The mower's deck is raised by a linear actuator lying fore and aft above the floor, and this part anchors its base. Take the base pin at rest as datum, x to the rear, y up.

The pin is 9.94 mm across. It must be free to slide 20 mm forward, so that the deck can float over humps; the deck's weight pulls it back to x = 0. The load is rearward, 1,500 N at most.

The actuator's fork has a 6.8 mm slot that ends 40 mm behind the pin. From x = 46 mm its housing reaches down to y = -22. The floor's top is at y = -37.4. Ahead stands a 1.5 mm bulkhead, its inner face at x = -82 at floor level and x = -109 at y = 105. The charging nose hangs on its far side at about y = 93 and needs bracing. It sits under a hood, dry. 400 a year.

One flat rib can do both jobs: anchor the pin and stiffen the bulkhead. I laser cut it from 6 mm S235, which leaves 0.4 mm each side in the fork's slot for paint and welds to floor and bulkhead.

The slot is 30.2 x 10.2 mm, so the pin travels 20 mm and stops at x = 0. Bearing stress there is 1,500 / (6 x 9.94) = 25 MPa. About 10 mm of metal stands behind and above the slot.

The rib's rear edge is at x = 15. With the pin fully forward, the fork's slot ends at x = 20, so 5 mm remain.

The pull acts 37 mm above the floor and tries to tip the rib backwards. A foot 13 mm high therefore runs back to x = 190 and gives a long weld. Its top is 2.4 mm below the actuator's housing. The front edge follows the bulkhead up to y = 105, past the nose's level.

CAD program (CadQuery, mm):

```python
"""Actuator lug. A rib that also braces the bulkhead behind the nose; x points to the rear, y up. The deck's weight holds the actuator's pin
at the slot's rear end; ground that lifts a roller slides it forward, so the deck floats by 30 to 45 mm."""

import math
import cadquery as cq

SKIN = 1.5
SEAM = 0.1  # root gap of a weld
FLOOR_Z = 368
DECK_Y = -410
CUT_HIGH = 127
CUT_LOW = 20
HANGER_SPAN = 300
PIN_Z = 298
ARM_L = 170
ARM_DIP = 12
ARM_T = 6
LIFT_Z = PIN_Z + ARM_L * math.sin(math.radians(ARM_DIP))
PIN_Y = [DECK_Y - HANGER_SPAN / 2, DECK_Y + HANGER_SPAN / 2]
LIFT_Y = [y - ARM_L * math.cos(math.radians(ARM_DIP)) for y in PIN_Y]
SWING = math.degrees(math.asin((LIFT_Z - PIN_Z + CUT_HIGH - CUT_LOW) / ARM_L)) - ARM_DIP
CRANK_L = 78
ACTUATOR_L = 235
FLOAT = 20
STROKE = 2 * CRANK_L * math.sin(math.radians(SWING / 2))
ROD_Y, ACTUATOR_Z = LIFT_Y[1] - STROKE / 2, LIFT_Z + CRANK_L * math.cos(math.radians(SWING / 2))
ACTUATOR_Y = ROD_Y - ACTUATOR_L
BULK_FOOT = (142, -775, FLOOR_Z)
BULK_TOP = (160, -803, 517)
NOSE_Z = 498

BULK_LEAN = math.atan2(BULK_FOOT[1] - BULK_TOP[1], BULK_TOP[2] - BULK_FOOT[2])


def bulk_back(z):
    """The lug's x where it meets the bulkhead at height z."""
    y = BULK_FOOT[1] - (z - FLOOR_Z) * math.tan(BULK_LEAN) + (SKIN + SEAM) / math.cos(BULK_LEAN)
    return y - ACTUATOR_Y


low = FLOOR_Z - ACTUATOR_Z
foot = (bulk_back(FLOOR_Z), low)
head = (bulk_back(NOSE_Z + 12), NOSE_Z + 12 - ACTUATOR_Z)

# (x, y, corner radius)
outline = [
    (*foot, 0),
    (190, low, 0),
    (185, low + 13, 4),
    (15, low + 13, 8),
    (15, 15, 10),
    (-FLOAT - 12, 15, 15),
    (head[0] + 14, head[1], 4),
    (*head, 0),
]

part = cq.Workplane("XY").polyline([(x, y) for x, y, _ in outline]).close().extrude(ARM_T)
for x, y, r in outline:
    if r:
        part = part.edges(cq.selectors.NearestToPointSelector((x, y, ARM_T / 2))).fillet(r)

slot = cq.Workplane("XY").center(-FLOAT / 2, 0).slot2D(FLOAT + 10.2, 10.2).extrude(ARM_T)

result = part.cut(slot)
```
